The body of a disposable two-valve infusion manifold carries saline at 3 bar from a female Luer lock, past a female side port at each valve, to a male Luer; it must show bubbles and give one hand a hold, at 5 to 40 °C, and 500,000 are needed a year. Female mouths are 4.27 to 4.315 mm and the male tip 3.925 to 3.99 mm, all tapering 6%, with lugs 7.78 mm across on a right-hand, two-start helix of 5 mm lead. Measured from the channel midway between the valves, polyethylene plugs turn at x = ±15.5 mm, 7.96 mm across at channel level and widening upward 1° a side to a shoulder 5 mm up, with a 7.6 mm barb 4.9 mm down, while the outlet carries a spinning collar, 14 mm long with its mouth 2.3 mm behind the male tip, bored 5.75 mm at its rear, whose 5.1 mm inner ring, with its front face 5.9 mm from that rear, must hold against 35 N.

Visible bubbles and a firm seat for soft plugs point to clear polycarbonate, injection moulded. The mould parts on the channel's axis, and cores from the ends and side form the ports.

Each seat is 7.8 mm across at channel level with the plug's own 1° slope, so the plug is squeezed by 0.16 mm and seals without rubber. The barrel round it is 10.4 mm outside. A 7.2 mm ring, 4.0 to 4.6 mm down, catches the barb by 0.2 mm a side and leaves it 0.3 mm of play. The upper and lower bore cores meet there, so the ring is no undercut.

The outlet stem is 4.9 mm, which lets the collar's ring spin. A 5.5 mm ridge holds that ring by 0.2 mm all round, and a 5.5 mm journal guides the collar's rear.

The channel's two end cores, drafted 0.5° a side, meet in the stem at 1.86 mm. A 1.6 mm plate with a 40 mm rib gives the hold.

The model, in FreeCAD:

```python
"""Body."""

import FreeCAD as App
import Part
from FreeCAD import Vector
from math import cos, hypot, radians, sin, tan

DRAFT, CORE_DRAFT = 1, 0.5
SLOPE, CORE_SLOPE = tan(radians(DRAFT)), tan(radians(CORE_DRAFT))
EDGE, ROOT, BREAK = 0.4, 0.3, 0.2  # outside radii, inside radii and small chamfers
PLAY = 0.3
LUER_SLOPE = 0.06 / 2
SOCKET_D, SOCKET_DEPTH = 4.29, 8
TIP_D, CONE_L = 3.98, 7.7
LUG_D, LUG_ROOT_D, LUG_BAND = 7.78, 6.7, 1.9
LUG_FOOT, LUG_FLANK, LUG_ANGLE = 1.2, 25, 160
THREAD_PITCH, THREAD_STARTS = 2.5, 2
LEAD = THREAD_PITCH * THREAD_STARTS
VALVE_PITCH = 31
VALVES = (-VALVE_PITCH / 2, VALVE_PITCH / 2)
INLET_L, SIDE_L, OUTLET_L = 17.7, 14.1, 26.9  # from a valve's axis
INLET_X, TIP_X = VALVES[0] - INLET_L, VALVES[1] + OUTLET_L
HUB_D, INLET_ROOT_D, TUBE_D, BARREL_D = 6, 5.5, 4.9, 10.4
MAIN_BORE, SIDE_BORE, TIP_BORE = 2.8, 2.4, 2.1  # at their wide ends
WAIST_X = (INLET_X + SOCKET_DEPTH + EDGE + TIP_X) / 2 + (MAIN_BORE - TIP_BORE) / (4 * CORE_SLOPE)  # where the end cores meet
BARREL_UP, BARREL_DOWN, BARREL_CROWN_R = 5, 6.5, 120
SEAT_D, SEAT_DOWN = 7.8, 3.4  # conical valve seat
RING_D, RING_TOP, RING_DOWN = 7.2, 4, 4.6  # ring that retains the plug
FLANGE_D, FLANGE_T, FLANGE_X = 6.7, 1, VALVES[1] + 8.2
RIDGE_D, RIDGE_LAND, RIDGE_RAMP = 5.5, 0.5, 2  # ridge that retains the collar
RIDGE_X = TIP_X - CONE_L - RIDGE_RAMP - RIDGE_LAND
JOURNAL_L = 2  # as thick as the ridge: it guides the collar's rear end
PLATE_W, PLATE_H, PLATE_ANGLE, PLATE_R = 51.4, 20.7, 60, 5
PLATE_T, PAD_T = 1.6, 2
PAD_BORDER = 1.2
WINDOW_R, WINDOW_SWEEP_R, WINDOW_SWEEP = 6.8, 10, 70
RIB_L, RIB_W, RIB_Y, RIB_CROWN = 40, 1.4, 7.9, 0.5
RIB_H = 3.5  # each way from the plate's middle
BARB_D = 7.6
COLLAR_L = 14
COLLAR_SETBACK = 2.3
COLLAR_X = TIP_X - COLLAR_SETBACK - COLLAR_L
X, Y, Z = Vector(1, 0, 0), Vector(0, 1, 0), Vector(0, 0, 1)
PORTS = [App.Placement(Vector(INLET_X, 0, 0), App.Rotation(Y, Z, X)),
         *[App.Placement(Vector(x, -SIDE_L, 0), App.Rotation(X, Vector(0, 0, -1), Y)) for x in VALVES]]


def turned(*outline):
    """A solid of revolution about z, from (radius, z) corners."""
    points = [Vector(r, 0, z) for r, z in outline]
    return Part.Face(Part.makePolygon(points + points[:1])).revolve(Vector(), Z, 360)


def rounded(*corners):
    """A face in the XY plane, from (x, y) corners, or (x, y, radius) where they are rounded."""
    points = [Vector(x, y, 0) for x, y, *_ in corners]
    path = []
    for i, (_, _, *radius) in enumerate(corners):
        corner = points[i]
        if not radius:
            path.append([corner])
            continue
        r = radius[0]
        back = (points[i - 1] - corner).normalize()
        ahead = (points[(i + 1) % len(points)] - corner).normalize()
        half = back.getAngle(ahead) / 2
        middle = (back + ahead).normalize()
        reach = r / tan(half)
        path.append([corner + back * reach, corner + middle * (r / sin(half) - r), corner + ahead * reach])
    edges = []
    for here, following in zip(path, path[1:] + path[:1]):
        if len(here) == 3:
            edges.append(Part.Arc(*here).toShape())
        edges.append(Part.makeLine(here[-1], following[0]))
    return Part.Face(Part.Wire(edges))


def slab(face, thickness):
    """A face in the XY plane, thickened evenly both ways."""
    return face.translated(Vector(0, 0, -thickness / 2)).extrude(Vector(0, 0, thickness))


def grip(low, inset, thickness):
    """A slab with the grip plate's outline above y = low, inset from its sides and top."""
    def side(y):
        return PLATE_W / 2 - y / tan(radians(PLATE_ANGLE)) - inset / sin(radians(PLATE_ANGLE))

    top, r = PLATE_H - inset, PLATE_R - inset
    return slab(rounded((-side(low), low), (side(low), low), (side(top), top, r), (-side(top), top, r)), thickness)


def slot(length, width, z=0):
    """The rib's outline at a height."""
    x, r = (length - width) / 2, width / 2
    low, high = RIB_Y - r, RIB_Y + r
    return Part.Wire([
        Part.makeLine(Vector(-x, low, z), Vector(x, low, z)),
        Part.Arc(Vector(x, low, z), Vector(x + r, RIB_Y, z), Vector(x, high, z)).toShape(),
        Part.makeLine(Vector(x, high, z), Vector(-x, high, z)),
        Part.Arc(Vector(-x, high, z), Vector(-x - r, RIB_Y, z), Vector(-x, low, z)).toShape()])


def seat_r(z):
    return SEAT_D / 2 + z * SLOPE


def luer_lugs():
    """Two short thread starts on a band at the mouth of a female Luer lock."""
    root, crest, rise = (LUG_ROOT_D - BREAK) / 2, LUG_D / 2, LEAD * LUG_ANGLE / 360
    start = (LUG_BAND - rise) / 2

    def section(inner, outer, z, y=0, inset=0):
        foot = LUG_FOOT / 2 - inset / cos(radians(LUG_FLANK))
        flank = [(r, foot - (r - LUG_ROOT_D / 2) * tan(radians(LUG_FLANK))) for r in (inner + inset, outer - inset)]
        points = [Vector(r, y, z - half) for r, half in flank] + [Vector(r, y, z + half) for r, half in flank[::-1]]
        return Part.makePolygon(points + points[:1])

    path = Part.Wire(Part.makeHelix(LEAD, rise, root).Edges)
    path.translate(Vector(0, 0, start))
    lug = path.makePipeShell([section(root, crest, start)], True, True)
    lug = lug.common(Part.makeCylinder(LUG_D, LUG_BAND))
    # The flanks are relieved in the line of draw, from the parting plane through the lug's middle
    relief = Part.makeLoft([section(0, crest + BREAK, LUG_BAND / 2, y, abs(y) * SLOPE) for y in (-crest, 0, crest)], True, True)
    lug = lug.common(relief.rotated(Vector(), Z, LUG_ANGLE / 2))
    band = Part.makeCylinder(LUG_ROOT_D / 2, LUG_BAND).rotated(Vector(), Z, 90)
    lugs = [lug.rotated(Vector(), Z, i * 360 / THREAD_STARTS - LUG_ANGLE / 2) for i in range(THREAD_STARTS)]
    return band.fuse(lugs).removeSplitter()


def port_bore(d, length):
    """A female Luer cone that steps down to a channel, which narrows inward."""
    mouth, step = SOCKET_D / 2, SOCKET_DEPTH + EDGE
    return turned((0, 0), (mouth + BREAK / 2, 0), (mouth - BREAK * LUER_SLOPE, BREAK), (mouth - SOCKET_DEPTH * LUER_SLOPE, SOCKET_DEPTH),
                  (d / 2, step), (d / 2 - (length - step) * CORE_SLOPE, length), (0, length))


def channels():
    """The inlet with the main channel, the two side ports, which end inside the barrels, and the outlet."""
    side = port_bore(SIDE_BORE, SIDE_L - SEAT_D / 2 + 1)
    bores = [port_bore(MAIN_BORE, WAIST_X - INLET_X), side, side]
    length = TIP_X - WAIST_X
    outlet = Part.makeCone(TIP_BORE / 2, TIP_BORE / 2 - length * CORE_SLOPE, length, Vector(TIP_X, 0, 0), Vector(-1, 0, 0))
    return [bore.transformed(port.toMatrix()) for port, bore in zip(PORTS, bores)] + [outlet]


def barrel():
    """A valve barrel's outside, crowned so that it draws both ways."""
    low, middle, high = [Vector(0, BARREL_D / 2 - z * z / (2 * BARREL_CROWN_R), z) for z in (-BARREL_DOWN, 0, BARREL_UP)]
    side = Part.Arc(low, middle, high).toShape()
    rest = Part.makePolygon([high, Vector(0, 0, BARREL_UP), Vector(0, 0, -BARREL_DOWN), low])
    return Part.Face(Part.Wire([side, *rest.Edges])).revolve(Vector(), Z, 360)


def barrel_bore():
    """Lead-in, valve seat, retaining ring, and room for the plug's barb."""
    mouth = seat_r(BARREL_UP)
    return turned((0, BARREL_UP), (mouth + BREAK, BARREL_UP), (seat_r(BARREL_UP - EDGE), BARREL_UP - EDGE),
                  (seat_r(-SEAT_DOWN), -SEAT_DOWN), (RING_D / 2, -RING_TOP), (RING_D / 2, -RING_DOWN),
                  ((BARB_D + PLAY) / 2, -RING_DOWN), (mouth, -BARREL_DOWN), (0, -BARREL_DOWN))


def body_blank():
    """The body's outside."""
    # Grip plate, with a window round each barrel
    outer = Part.makeCircle(WINDOW_R, Vector(VALVES[1], 0, 0), Z, 0, 90)
    inner = Part.makeCircle(WINDOW_SWEEP_R, Vector(VALVES[1], WINDOW_R - WINDOW_SWEEP_R, 0), Z, 90, 90 + WINDOW_SWEEP)
    end = inner.valueAt(inner.LastParameter)
    rest = Part.makePolygon([end, Vector(end.x, 0, 0), Vector(VALVES[1] + WINDOW_R, 0, 0)])
    window = slab(Part.Face(Part.Wire([outer, inner, *rest.Edges])), PLATE_T)
    blank = grip(0, 0, PLATE_T).cut([window, window.mirror(Vector(), X)])
    blank = blank.makeFillet(EDGE, [e for e in blank.Edges if abs(e.CenterOfMass.z) > EDGE and e.CenterOfMass.y > EDGE])

    # Stiffening rib, on a foot that is flush with the plate
    foot = slab(Part.Face(slot(RIB_L + EDGE + ROOT, RIB_W + EDGE + ROOT)), PLATE_T)
    rib = Part.makeLoft([slot(RIB_L - 2 * abs(z) * SLOPE, RIB_W - 2 * abs(z) * SLOPE, z) for z in (-RIB_H, 0, RIB_H)], True, True)
    blank = blank.fuse([foot, rib]).removeSplitter()
    blank = blank.makeFillet(ROOT, [e for e in blank.Edges if abs(e.CenterOfMass.z) < RIB_H / 2
                                    and all(abs(v.Y - RIB_Y) < RIB_W / 2 for v in e.Vertexes)])
    blank = blank.makeFillet(RIB_CROWN, [e for e in blank.Edges if abs(e.CenterOfMass.z) > RIB_H - EDGE])

    # Raised finger pad
    blank = blank.fuse(grip(RIB_Y, PAD_BORDER, PAD_T))

    # Main tube, flange, stem with its journal and ridge, and male Luer cone
    tube, ridge, flange = TUBE_D / 2, RIDGE_D / 2, FLANGE_D / 2
    stem = rounded((VALVES[0], 0), (VALVES[0], tube), (FLANGE_X, tube, ROOT), (FLANGE_X, flange, BREAK),
                   (FLANGE_X + FLANGE_T, flange, BREAK), (FLANGE_X + FLANGE_T, tube, ROOT), (COLLAR_X, tube, ROOT),
                   (COLLAR_X + EDGE, ridge), (COLLAR_X + JOURNAL_L, ridge), (COLLAR_X + JOURNAL_L + EDGE, tube, ROOT),
                   (RIDGE_X, tube), (RIDGE_X, ridge), (RIDGE_X + RIDGE_LAND, ridge),
                   (TIP_X - CONE_L, TIP_D / 2 + CONE_L * LUER_SLOPE), (TIP_X, TIP_D / 2, BREAK), (TIP_X, 0))
    blank = blank.fuse(stem.revolve(Vector(), X, 360))

    # Blend between plate and tube
    blank = blank.makeFillet(ROOT, [e for e in blank.Edges if abs(e.CenterOfMass.x) < EDGE and 0 < e.CenterOfMass.y < tube - BREAK / 2])

    # Female hubs and their lugs
    lugs = luer_lugs()
    for port, length, root in zip(PORTS, (INLET_L, SIDE_L, SIDE_L), (INLET_ROOT_D, HUB_D, HUB_D)):
        hub = turned((0, LUG_BAND), (HUB_D / 2, LUG_BAND), (root / 2, length - SEAT_D / 4), (0, length - SEAT_D / 4))
        blank = blank.fuse(hub.transformed(port.toMatrix()))
        blank = blank.fuse(lugs.transformed(port.toMatrix()))

    # Barrels, blended into the tubes
    blank = blank.fuse([barrel().translated(Vector(x, 0, 0)) for x in VALVES])
    joints = [e for e in blank.Edges
              if any(all(abs(hypot(v.X - x, v.Y) - BARREL_D / 2) < 0.05 for v in e.Vertexes) for x in VALVES)]
    return blank.makeFillet(ROOT, joints)


body = body_blank().cut([barrel_bore().translated(Vector(x, 0, 0)) for x in VALVES])
result = body.cut(channels())
Part.show(result)
```
